This clear plate carries a 200 mm wafer upright in a display stand. Datum: wafer axis, and the joint face with the cover.

- Wafer 200 ±0.2 x 0.725 mm plus 0.025 mm film, 90° notch at least 1.0 mm deep, pointing down. Hold it centred and level within 0.5°, from -20 to 35 °C.
- A soft ring, 204.6 x 197.4 x 1 mm, lies between wafer and cover, squeezed 0.15 mm on the wafer's border.
- Fingers must get under the wafer's lower rim, behind a label 137 x 20 mm centred 94 mm below the axis.
- The cover's outline: 325 mm disc, 260 mm neck ending 190 mm below the axis. Its four M5 screws, on a 150 mm radius, reach 11 mm behind the joint.
- Foot slot: 12.5 mm deep, leaving 11 mm for this plate. Two M5 screws, 180 mm apart, enter 15.9 mm from below, 5.5 mm behind the joint, pulling 300 N each.
- Sheet varies by 8%.

Acrylic shrinks about 0.54 mm more than the wafer on the way to -20 °C, so the pocket is 200.8 mm across. It sits 0.4 mm high, which centres a wafer standing on its lower wall. A rounded key, 0.9 mm high, enters the notch.

The pocket is 1.6 mm deep: wafer, film and ring, less 0.15 mm of squeeze. A 205 mm rebate, 1 mm deep, takes the ring's outer part. Two 20 mm scallops, 6 mm deep, let fingertips about 6 mm under the rim, inside the label's area.

I rout it from 12 mm cast sheet, thick enough even at 8% under to mill an 11 mm tongue and to hide the cover screws' tips. The tongue leaves 3 mm of acrylic each side of the M5 threads. Their first 4 mm is opened to 5.5 mm, so the screws pull deeper in and not at the tongue's end. A 1 mm lead-in helps it into the slot.

The model, in build123d:

```python
"""Back plate. The face that meets the cover lies on z = 0."""

import math
from build123d import *

WAFER_D = 200
WAFER_T = 0.725
NOTCH_DEPTH, NOTCH_R = 1, 0.9  # 90 degree vee behind the label
FILM_T = 0.025  # laminated polyimide with laser-cut windows
PLATE_D = 325
BACK_T = 12
NECK_W, NECK_BLEND = 260, 10
NECK_L = 190  # from the wafer's axis
CHAMFER = 1
RING_T, RING_SQUEEZE = 1, 0.15
REBATE_D = 205
POCKET_D = 200.8  # wafer pocket 200, for a SEMI M1 wafer
POCKET_DEPTH = WAFER_T + FILM_T + RING_T - RING_SQUEEZE
POCKET_Y = (POCKET_D - WAFER_D) / 2  # the wafer is centred when it stands on the pocket's wall
KEY_H = 0.9  # rises from that wall into the notch
SCALLOP_D, SCALLOP_DEPTH = 20, 6  # finger room under the wafer's rim
SCALLOPS = [(x, -94) for x in (-44, 44)]  # behind the label
SCREW_D, SCREW_PITCH = 5, 0.8
CLEAR_D = 5.5
CORE_D = SCREW_D - SCREW_PITCH
SCREW_R = 150
COVER_SCREWS = [(-SCREW_R, 0), (0, SCREW_R), (SCREW_R, 0), (0, -SCREW_R)]
FOOT_SCREWS = [(-90, 0), (90, 0)]
NECK_THREAD, NECK_HOLE = 19, 22  # depths
NECK_RELIEF = 4  # keeps the thread's pull away from the tongue's end
SLOT_DEPTH = 12.5
BACK_TONGUE = 11
TONGUE_H = SLOT_DEPTH + 2  # the shoulders clear a foot of thick sheet


def notched_disc(d, depth=NOTCH_DEPTH):
    """A disc with a rounded 90 degree notch toward -y."""
    with BuildSketch() as disc:
        Circle(d / 2)
        apex = depth + NOTCH_R * (math.sqrt(2) - 1)
        with Locations((0, -d / 2 - apex)):
            RegularPolygon(2 * apex, 4, mode=Mode.SUBTRACT)
        fillet(disc.vertices().sort_by(Axis.Y)[:3], NOTCH_R)
    return disc.sketch


def plate_outline():
    """A disc about the wafer's axis that runs down into a neck."""
    with BuildSketch() as outline:
        Circle(PLATE_D / 2)
        Rectangle(NECK_W, NECK_L, align=(Align.CENTER, Align.MAX))
        fillet(outline.vertices().group_by(Axis.Y)[1], NECK_BLEND)
    return outline.sketch


def tongue_cut(thickness, side):
    """What is milled off the neck's outer face (side 1 above z = 0, -1 below): it leaves a tongue with a lead-in."""
    section = [(0, thickness - CHAMFER), (CHAMFER, thickness), (TONGUE_H, thickness), (TONGUE_H, 2 * thickness), (0, 2 * thickness)]
    with BuildPart() as cut:
        with BuildSketch(Plane.YZ):
            Polygon([(y - NECK_L, side * z) for y, z in section], align=None)
        extrude(amount=NECK_W, both=True)
    return cut.part


outline, tongue, pocket = plate_outline(), tongue_cut(BACK_TONGUE, -1), notched_disc(POCKET_D, KEY_H)
with BuildPart() as plate:
    extrude(outline, -BACK_T)
    chamfer(plate.edges().group_by(Axis.Z)[0], CHAMFER)
    add(tongue, mode=Mode.SUBTRACT)
    Hole(REBATE_D / 2, RING_T)
    with BuildSketch():
        with Locations((0, POCKET_Y)):
            add(pocket)
    extrude(amount=-POCKET_DEPTH, mode=Mode.SUBTRACT)
    with Locations(SCALLOPS):
        Hole(SCALLOP_D / 2, SCALLOP_DEPTH)
    with Locations(COVER_SCREWS):
        Hole(SCREW_D / 2)
    with Locations(Plane((0, -NECK_L, -BACK_TONGUE / 2), x_dir=(1, 0, 0), z_dir=(0, -1, 0))):
        with Locations(FOOT_SCREWS):
            CounterBoreHole(CORE_D / 2, SCREW_D / 2, NECK_THREAD, NECK_HOLE)
            Hole(CLEAR_D / 2, NECK_RELIEF)

result = plate.part
```
